Design the ground foot of a hand-cranked trailer jack. A square steel leg, 57.15 mm outside with a 3 mm wall, stands upright at its centre, with its lower end 9 mm above the ground. The leg pushes down with up to 35.6 kN. The jack stands on paving or a timber block, sometimes on gravel, where the mean pressure over the foot's plan area should stay below 1.3 MPa. It must slide over rough ground without digging in when the trailer shifts. Rain and road salt reach it, and water that runs down inside the leg has to get out. We need 30,000 a year.

At 35.6 kN, a plan of 150 x 203 mm gives a mean pressure of 1.2 MPa. The foot is 8 mm S355 in its cold-forming grade, blanked, formed in one press stroke, then welded to the leg and zinc plated with it.

A flat plate would bend more between leg and edge, so an eight-sided emboss, 4 mm deep, stiffens it. Its top lies at 12 mm, 3 mm above the leg's end in the brief, so the leg's designer is asked to cut the leg 3 mm shorter at its lower end. Inside the leg's outline the metal is pressed back down to the ground as a square heel, about 26.5 mm across its flat. On paving this heel takes most of the load close to the leg's walls. An 8 mm hole in it drains the leg.

The four corners turn up at 25° so that they ride over stones. Walls slope at 30°, for one-stroke forming. Gravel sets the plate's thickness: under its even pressure a 5 mm plate begins to bend, by estimate, at 18 kN, only half of the 35.6 kN. At 8 mm the section is about 2.2 times as strong in bending, which brings 18 kN to about 40 kN. Weak point, by estimate: on timber the plate yields locally beside the weld.

The part in FreeCAD (millimetres):

```python
"""Foot."""

import FreeCAD as App
import Part
from FreeCAD import Vector
from math import radians, sin, sqrt, tan

FOOT_W, FOOT_L, FOOT_T, FOOT_CORNER, FOOT_BEND = 150, 203, 8, 12, 6  # on gravel 5 mm plate would bend at half the load
EMBOSS_X, EMBOSS_Y, EMBOSS_CUT, EMBOSS_CORNER, EMBOSS_H, EMBOSS_SLOPE = 58, 89, 29, 18, 4, 30
SOLE, RIM_H, RIM_SLOPE, EAR_SLOPE, EAR_BLEND = 4, 18, 14, 25, 22  # the sole, twice SOLE wide, has room for the plate's bends on both sides
HEEL_W, HEEL_R, HEEL_DRAIN = 34, 8, 8  # inside the leg the emboss is pressed back down to the ground


def slope(angle):
    return tan(radians(angle))


def rounded(points, radius, z):
    """The closed outline through the points at height z, with its corners rounded."""
    corners = [Vector(x, y, z) for x, y in points]
    arcs = []
    for i, corner in enumerate(corners):
        back = (corners[i - 1] - corner).normalize()
        ahead = (corners[(i + 1) % len(corners)] - corner).normalize()
        inward = (back + ahead).normalize()
        half = back.getAngle(ahead) / 2
        reach = radius / tan(half)
        arcs.append(Part.Arc(
            corner + back * reach,
            corner + inward * (radius / sin(half) - radius),
            corner + ahead * reach,
        ))
    edges = []
    for arc, following in zip(arcs, arcs[1:] + arcs[:1]):
        edges.append(arc.toShape())
        edges.append(Part.LineSegment(arc.EndPoint, following.StartPoint).toShape())
    return Part.Wire(edges)


def rectangle(width, length, radius, z):
    """A centred rectangle at height z, with its corners rounded."""
    x, y = width / 2, length / 2
    return rounded([(x, -y), (x, y), (-x, y), (-x, -y)], radius, z)


def octagon(sides, ears, radius, z):
    """The outline of the foot's emboss, grown by sides on its four sides and by ears on its four cut corners."""
    x, y = EMBOSS_X + sides, EMBOSS_Y + sides
    cut = EMBOSS_CUT + 2 * sides - sqrt(2) * ears
    points = [
        (x, cut - y), (x, y - cut), (x - cut, y), (cut - x, y),
        (-x, y - cut), (-x, cut - y), (cut - x, -y), (x - cut, -y),
    ]
    return rounded(points, radius, z)


def heel_outline(grow, z):
    """The outline of the heel, grown by grow all round."""
    width = HEEL_W + 2 * grow
    return rectangle(width, width, HEEL_R + grow, z)


def flats(body, z):
    """The level faces of the body at height z."""
    return [face for face in body.Faces if all(abs(vertex.Z - z) < 0.01 for vertex in face.Vertexes)]


def foot_form(lift):
    """All that lies under the foot's underside (lift 0) or under its top face (lift FOOT_T)."""
    wall, rim, ear = (lift * slope(a / 2) for a in (EMBOSS_SLOPE, RIM_SLOPE, EAR_SLOPE))
    hollow, round_ = FOOT_BEND + FOOT_T - lift, FOOT_BEND + lift
    run = EMBOSS_H / slope(EMBOSS_SLOPE)

    bowl_bottom = octagon(SOLE - rim, SOLE - ear, EMBOSS_CORNER + SOLE, lift)
    bowl_top = octagon(
        SOLE - rim + RIM_H / slope(RIM_SLOPE), SOLE - ear + RIM_H / slope(EAR_SLOPE), EAR_BLEND, lift + RIM_H
    )
    bowl = Part.makeLoft([bowl_bottom, bowl_top], True, True)
    bowl = bowl.makeFillet(hollow, flats(bowl, lift)[0].Edges)

    grow = wall - SOLE
    emboss_bottom = octagon(grow, grow, EMBOSS_CORNER + grow, lift)
    emboss_top = octagon(grow - run, grow - run, EMBOSS_CORNER + grow - run, lift + EMBOSS_H)
    emboss = Part.makeLoft([emboss_bottom, emboss_top], True, True)

    heel_top = heel_outline(run - wall, lift + EMBOSS_H)
    press = Part.makeLoft([heel_outline(-wall, lift), heel_top], True, True)

    width, length = FOOT_W + 20, FOOT_L + 20
    block = Part.makeBox(width, length, lift + 2 * RIM_H, Vector(-width / 2, -length / 2, -RIM_H - 1))
    form = block.cut(bowl).fuse(emboss).cut(press)

    form = form.makeFillet(round_, flats(form, lift + EMBOSS_H)[0].Edges)
    heel, sole = sorted(flats(form, lift), key=lambda face: face.OuterWire.Length)
    sole_inside = min(sole.Wires, key=lambda wire: wire.Length)
    return form.makeFillet(hollow, heel.Edges + sole_inside.Edges)


outline = rectangle(FOOT_W, FOOT_L, FOOT_CORNER, -2 * RIM_H)
foot = Part.Face(outline).extrude(Vector(0, 0, 4 * RIM_H))
foot = foot.common(foot_form(FOOT_T)).cut(foot_form(0))
foot = foot.cut(Part.makeCylinder(HEEL_DRAIN / 2, 2 * RIM_H, Vector(0, 0, -RIM_H)))

result = foot
Part.show(result)
```
